Job: end the swing of a truck's steered drive, should its controller fail. One stop is needed for each direction, 300 a year in all.

The drive turns in a 222 mm hole of a level steel plate, 20 mm thick. Positions are from the steering axis and the plate's top.
- A lug on the drive's motor sweeps round above the plate. It is 16 mm wide, reaches out to 122.5 mm, and lies 19 to 39 mm above the plate.
- The stop stands on the plate, centred 100° round from where the lug stands when the drive points straight ahead. It must let the drive turn 90° and catch it within the next 5°.
- Screw heads, 16 mm across, stand on a radius of 135 mm, 12.5° to one side of the stop's centre.
- Steering torque at its peak: 460 N m.
- Dry, indoor use; contact is rare.

The lug first meets the stop's inner edge, 112 mm from the axis, where 460 N m pushes with 4.1 kN. A plain upright block takes that: 15 mm S355 plate, laser-cut to 25 × 40 mm and welded to the drive plate.

It starts 1 mm outside the hole's edge, at 112 mm, and so overlaps the lug by 10.5 mm. Its 40 mm of height covers the lug's full depth.

The 15 mm thickness lies in the direction of the blow. With the force at mid-lug, 29 mm up, the foot sees 4,100 × 29 / (25 × 15² / 6) = 127 MPa. The stop's and the lug's half widths together take up about 7.9°, so they meet near 92°.

The upper outer corner is rounded to R8. The block is the same for both directions.

The model, in CadQuery:

```python
"""Steering stop, drawn lying flat: x runs outward from its inner face, 112 mm from the steering axis,
y runs up from the plate's top, and z through its thickness."""

import cadquery as cq

END_STOP = (25, 40, 15)

wide, high, t = END_STOP
stop = (
    cq.Workplane("XY")
    .box(wide, high, t, centered=False)
    .edges("|Z and >X and >Y")
    .fillet(8)
)

result = stop
```
